An excavator grapple hangs from a bolted joint at the top of its valve housing. This part is the housing's half of that joint; 150 are needed a year. Datum: the centre of the joint, x along it.

- Above lies a head plate, 692 x 496 mm, with M20 bolts in two rows at y = ±218, six to a row at 129 mm pitch.
- Below stand two long walls, 20 mm thick, outer faces at y = ±190, along the full 692 mm.
- Two cross walls, 15 mm thick, have outer faces at x = -327 and +243.
- Hydraulic units up to 240 x 220 mm are lifted in and out from above once the head is off.
- The joint carries 60 kN m in any direction and a 35 kN pull.
- It lives outdoors, in rain and mud.

The joint needs a flat ring that spreads the bolt pull into the walls and leaves the housing open. I cut it by laser from 22 mm S355 plate, with no machining.

The worst bolts sit at the corners, at x = ±322.5. A moment along the joint gives them 60 kN m × 322.5 / 582,000 mm² = 33 kN, and one across it 60 kN m / (12 × 218 mm) = 23 kN. In the worst direction that makes √(33² + 23²) = 40 kN, plus 3 kN of the direct pull. Such a bolt stands 28 mm outside the wall, and about 88 mm of flange length works with it. That gives 43 kN × 28 mm / 7,100 mm³ = 170 MPa, well under the 345 MPa yield.

The outline matches the head plate at 692 x 496 mm, and the twelve holes are 22 mm for M20. The opening is 536 x 324 mm with 20 mm corners. It is centred between the cross walls, 42 mm off the plate's own centre. It leaves a ledge of only 2 mm inside the cross walls and 8 mm inside the long ones, so the hydraulic units pass easily.

CAD program (build123d, mm):

```python
"""Top flange."""

from build123d import *

HEAD_X = 42  # the opening's centre lies this far from the plate's, towards -x
FLANGE_L, FLANGE_W, FLANGE_T = 692, 496, 22
FLANGE_OPENING = (536, 324)
FLANGE_PITCH, FLANGE_ROW, FLANGE_BOLTS = 129, 218, 6
FLANGE_HOLES = [((k - (FLANGE_BOLTS - 1) / 2) * FLANGE_PITCH, s * FLANGE_ROW) for s in (-1, 1) for k in range(FLANGE_BOLTS)]
CLEARANCE = {3: 3.4, 4: 4.5, 8: 9, 10: 11, 12: 13.5, 16: 17.5, 20: 22}
opening = FLANGE_OPENING

with BuildPart() as part:
    with BuildSketch():
        RectangleRounded(FLANGE_L, FLANGE_W, 6)
        with Locations(*FLANGE_HOLES):
            Circle(CLEARANCE[20] / 2, mode=Mode.SUBTRACT)
        if opening:
            with Locations((-HEAD_X, 0)):
                RectangleRounded(*opening, 20, mode=Mode.SUBTRACT)
    extrude(amount=FLANGE_T)

result = part.part
```
